The lower part of a toy quadcopter's removable battery case, 300,000 a year, holds a 20 x 28 x 5.5 mm pouch cell that may swell by a tenth of its thickness, and slides by hand into a bay from behind. With y rearward from the body's centre and z up from the floor, the bay's mouth is at y 15.3, 23.6 mm wide with its floor at z 2.45, and each wall closes in by 0.6° toward a bulkhead at y -11; behind the mouth the case may be as wide as the 25.8 mm body. The bay's floor has a spring tongue with a 3.2 mm opening that ends at y 13.5, which should hold the pack against about 8 N; a lid lies on at z 10, and a two-pole socket, 4.6 mm wide and 2.6 mm high, faces forward at x 6, z 8.7.

A pouch cell needs a hard case in a buyer's hands, so this is an ABS box with side walls of 1.15 to 1.4 mm, parted at its rim. Its sides and floor follow the bay's taper with 0.1 mm of clearance under the floor and beside the rim, which the sides' draft opens to 0.18 mm lower down: it enters loosely and ends snug. Behind the mouth it widens to 25.4 mm, and that shoulder stops it against the body.

The cell lies at z 3.95, between ribs that centre it with 0.1 mm on each side. Its top is at z 9.45, which leaves 0.55 mm under the lid for swelling.

A barb under the floor, 2.8 mm wide, drops into the tongue's opening. It slopes at 25° on the way in and 55° on the way out; I estimate 2 N to click in and 8 N to pull free, besides the contacts. A ledge at the back, 12 mm wide and standing out by 1 mm, has no face toward the body, so a fingernail can lift by it but not pull. The pack is drawn out by its sides, which stand 4.5 mm out of the mouth: at a friction of 0.3, 8 N takes a pinch of 8 / (2 x 0.3) = 13 N, and each newton of the contacts 1.7 N more, which finger and thumb give easily. A notch in the front wall takes the socket from above.

The part in CadQuery (millimetres):

```python
"""Battery tray."""

from math import radians, tan
import cadquery as cq

WALL = 0.95
DRAFT = 0.6
SLOPE = tan(radians(DRAFT))
GAP = 0.1
END_Y = 15.3
PLATE_Z = 11.4
BELLY_X = 12.9
BELLY_Z = 1.5
BAY_X, BAY_Z = 11.8, (BELLY_Z + WALL, PLATE_Z - 0.05)  # at the mouth
CATCH_Y = 13.5
CATCH_H = 0.7
CATCH_FLANK, CATCH_LEAD, CATCH_PRELOAD = 55, 25, 0.1  # the pack clicks in with about 2 N and pulls out with 8, besides its contacts
PACK_FRONT = -10.9
PACK_REAR = 19.8
PACK_LID_Z = 10
PACK_WALL = 1.15
CELL_W = 20
CELL_T = 5.5
CELL_Z = 3.95
SUPPLY_X = 6
SUPPLY_Z = 8.7
SUPPLY_SOCKET = (4.6, 3, 2.6)


def slab(x0, x1, y0, y1, z0, z1):
    return cq.Workplane("XY", origin=(x0, y0, z0)).box(x1 - x0, y1 - y0, z1 - z0, centered=False)


def tapered(x0, x1, y0, y1, z0, z1, draft=DRAFT):
    """A block that has these sides at z0 and narrows toward z1."""
    lean = abs(z1 - z0) * tan(radians(draft))
    return (
        cq.Workplane("XY", origin=((x0 + x1) / 2, (y0 + y1) / 2, z0))
        .rect(x1 - x0, y1 - y0)
        .workplane(offset=z1 - z0)
        .rect(x1 - x0 - 2 * lean, y1 - y0 - 2 * lean)
        .loft(ruled=True)
    )


def bay(play, front, rear):
    """The battery's tunnel, its floor drafted along y."""
    floor = [(y, BAY_Z[0] + play + (END_Y - y) * SLOPE) for y in (front, rear)]
    return (
        cq.Workplane("YZ")
        .polyline([*floor, (rear, BAY_Z[1]), (front, BAY_Z[1])])
        .close()
        .extrude(2 * BAY_X, both=True)
    )


def pack_body():
    """The pack follows the bay's taper."""
    nose_rear = END_Y + 2  # inside the wide rear end
    front, rear = (BAY_X - GAP - (END_Y - y) * SLOPE for y in (PACK_FRONT, nose_rear))
    nose_plan = (
        cq.Sketch()
        .polygon([(-front, PACK_FRONT), (front, PACK_FRONT), (rear, nose_rear), (-rear, nose_rear), (-front, PACK_FRONT)])
        .vertices("<Y")
        .fillet(0.9)
    )
    shoulder = END_Y + 0.05
    end_plan = cq.Sketch().rect(2 * (BELLY_X - 0.2), PACK_REAR - shoulder).vertices(">Y").fillet(0.5)
    nose = cq.Workplane("XY", origin=(0, 0, PACK_LID_Z)).placeSketch(nose_plan).extrude(-PACK_LID_Z, taper=DRAFT)
    end = (
        cq.Workplane("XY", origin=(0, (shoulder + PACK_REAR) / 2, PACK_LID_Z))
        .placeSketch(end_plan)
        .extrude(-PACK_LID_Z, taper=DRAFT)
    )
    return nose.union(end)


def pack_half():
    """Half the width inside the pack, where it lies in the bay."""
    return BAY_X - GAP - (END_Y - PACK_FRONT) * SLOPE - PACK_WALL


def pack_room():
    """Widens behind the bay's mouth, to keep the wall even.."""
    rooms = ((pack_half(), PACK_FRONT + PACK_WALL), (BELLY_X - 0.2 - PACK_WALL, END_Y + 0.05 + PACK_WALL))
    narrow, wide = (tapered(-x, x, front, PACK_REAR - PACK_WALL, PACK_LID_Z, CELL_Z) for x, front in rooms)
    return narrow.union(wide)


def socket_notch():
    w, _, h = SUPPLY_SOCKET
    return slab(SUPPLY_X - w / 2 - GAP, SUPPLY_X + w / 2 + GAP, PACK_FRONT - 1, PACK_FRONT + 2, SUPPLY_Z - h / 2 - GAP, PACK_LID_Z)


def catch_barb():
    flank, lead = (1 / tan(radians(angle)) for angle in (CATCH_FLANK, CATCH_LEAD))
    crest, height = CATCH_Y - (CATCH_H - CATCH_PRELOAD) * flank, CATCH_H + 0.25
    return (
        cq.Workplane("YZ", origin=(0, crest, BAY_Z[0] - CATCH_H))
        .polyline([(-0.4 - height * lead, height), (-0.4, 0), (0, 0), (height * flank, height)])
        .close()
        .extrude(1.4, both=True)
    )


def make_battery_tray():
    part = pack_body().intersect(bay(GAP, PACK_FRONT - 1, PACK_REAR + 1))
    part = part.cut(pack_room()).cut(socket_notch())
    # ribs that centre the cell
    rib_x = CELL_W / 2 + GAP + 0.7 / 2
    ribs = (
        cq.Workplane("XY", origin=(0, 0, CELL_Z - GAP))
        .pushPoints([(x, y) for x in (-rib_x, rib_x) for y in (-3, 10)])
        .rect(0.7, 1)
        .extrude(CELL_T / 2 + GAP)
    )
    part = part.union(ribs)
    # ledge at the back, and barb for the bay's catch
    part = part.union(slab(-6, 6, PACK_REAR - 0.5, PACK_REAR + 1, PACK_LID_Z - 1, PACK_LID_Z))
    return part.union(catch_barb())


result = make_battery_tray()
```
